- Lines one foam wall of a drone's battery bay and takes the wing's loads; one design for both sides, 4,000 a year.
- Datum: y aft of the wing's leading edge, z up from the belly; mm.
- Wing joint: 8 tube at y 56.1, z 82.1; 4 tube at y 118, z 78.4, which only sets the wing's angle; M4 thumbscrew at y 20, z 80.7; wiring 12 x 7 at y 39, z 81.3.
- Floor tabs, 14 x 2, at z 23 and y -135, -60, 15, 66, 138. Upright tabs, 2 x 12, at z 34 and y -153, 41.
- Wall pegs at y 39, z 58 and y -99, z 35, 4.9 across at the wall and 4.6 at the tip.
- The wall is hollow between foam ribs, about 7 wide at the plate, at y -164, -99, -31, 39 and 100; these take the glue.
- Keep open: cooling-air inlet, y 13 to 28, z 38 to 58; on the right side also a 2 hose at y 140, z 48.
- Room: y -165 to 159, z 14 to 94. The hatch seat rises from z 74 at y -143 by 8°; the wall closes in above z 64 ahead of y -105. The rear roof falls to z 68.
- Load: 34 N upward from the 8 tube at 4 g.

Foam would crush under a thin tube, so a hard plate must spread the load. Plywood 2 mm thick sees 34 N / (8 x 2 mm) = 2.1 MPa at the tube. It glues well to foam, and a laser cuts every opening in one pass.

The plate runs from y -162 to 155 and is highest, z 91, at the wing joint. Ahead of that it drops to z 46, clear of the narrowing wall. As drawn it laps the front rib by only 1 mm, too little to glue: its front edge must move from y -162 to -164, which makes that 3 mm and stays inside the room. Large windows between the ribs save weight and let the cooling air and the hose through, but they stay below z 72 under the tube, so about 6 mm of wood remains there, and 4 mm above the hole.

The 8 mm tube gets a round 8.3 mm hole. The rear tube gets a slot that is tight in height and free lengthwise, so the two don't fight over position. The pegs follow the same rule: one hole, one slot. Tab slots have 0.3 mm of play at each end. The plate is flat and unhanded, so it serves both sides.

The model, in build123d:

```python
"""Side frame. Doubles the bay's wall and takes the wing's loads; its x and y are the aircraft's y and z."""

from itertools import pairwise
from build123d import *

FORMERS = (-164, -99, -31, 39, 100)  # ribs in the bay
FRAME_PEGS, FRAME_PEG_D = [(FORMERS[3], 58), (FORMERS[1], 35)], 5  # they locate the side frames
WING_Z, INCIDENCE = 78, 1
SPAR_Y = 56
SPAR_Z = 5.1
JOINER_D = 8
REAR_SPAR_Y = 118
REAR_SPAR_Z = 2.5
REAR_SPAR_D = 4
LOCK_Y = 20
LOCK_Z = 3
POWER_Y = 39
POWER_PORT = (12, 7)
PORT_Z = 4
PLY, FLOOR_Z, TAB, PLY_PLAY = 2, 22, 14, 0.3
TRAY_TABS = (-135, -60, 15)
DECK = (49, 155)
DECK_TABS = (66, 138)
STOPS = (-153, 41)
STOP_HEIGHT = 24
STOP_TAB = 12
WING = Location((0, 0, WING_Z), (-INCIDENCE, 0, 0))


def oblong(u0, u1, v0, v1):
    return [(u0, v0), (u1, v0), (u1, v1), (u0, v1)]


def spot(place, *xyz):
    """A point of a placed piece, in the frame that it is placed in."""
    return (place * Pos(*xyz)).position


def outline(plane, corners, radius=0):
    """A face with rounded corners on a plane."""
    if sum(a[0] * b[1] - a[1] * b[0] for a, b in pairwise([*corners, corners[0]])) < 0:
        corners = corners[::-1]
    face = Face(Wire.make_polygon([(u, v, 0) for u, v in corners]))
    return plane * (face.fillet_2d(radius, face.vertices()) if radius else face)


def in_wing(y, z):
    """y and z of a point of the wing's chord plane."""
    return tuple(spot(WING, 0, y, z))[1:]


with BuildPart() as frame:
    with BuildSketch():
        add(outline(Plane.XY, [(-162, 17), (DECK[1], 17), (DECK[1], 70), (122, 87), (100, 90), (0, 91), (-40, 84), (-110, 46), (-162, 46)], 3))
        windows = [oblong(-146, -106, 29, 40), [(-92, 29), (-35, 29), (-35, 76), (-42, 76), (-92, 48)], [(-27, 29), (33, 29), (33, 70), (8, 70), (8, 82), (-27, 78)], oblong(47, 96, 29, 72), [(103, 29), (149, 29), (149, 64), (137, 70), (103, 70)]]
        for window in windows:
            add(outline(Plane.XY, window, 4), mode=Mode.SUBTRACT)
        with Locations(*[(y, FLOOR_Z + PLY / 2) for y in TRAY_TABS + DECK_TABS]):
            Rectangle(TAB + 2 * PLY_PLAY, PLY + PLY_PLAY, mode=Mode.SUBTRACT)
        with Locations(*[(y, FLOOR_Z + PLY + STOP_HEIGHT / 2 - 2) for y in STOPS]):
            Rectangle(PLY + PLY_PLAY, STOP_TAB + 2 * PLY_PLAY, mode=Mode.SUBTRACT)
        with Locations(FRAME_PEGS[0]):  # a hole and a slot for the fuselage's pegs
            Circle(FRAME_PEG_D / 2, mode=Mode.SUBTRACT)
        with Locations(FRAME_PEGS[1]):
            SlotOverall(FRAME_PEG_D + 1.5, FRAME_PEG_D, mode=Mode.SUBTRACT)
        for y, z, d in ((SPAR_Y, SPAR_Z, JOINER_D + PLY_PLAY), (LOCK_Y, LOCK_Z, 4.8)):
            with Locations(in_wing(y, z)):
                Circle(d / 2, mode=Mode.SUBTRACT)
        with Locations(in_wing(REAR_SPAR_Y, REAR_SPAR_Z)):  # a slot: it sets the incidence only
            SlotOverall(REAR_SPAR_D + 1.5, REAR_SPAR_D + PLY_PLAY, mode=Mode.SUBTRACT)
        with Locations(in_wing(POWER_Y, PORT_Z)):
            RectangleRounded(*POWER_PORT, 2, mode=Mode.SUBTRACT)
    extrude(amount=PLY)

result = frame.part
```
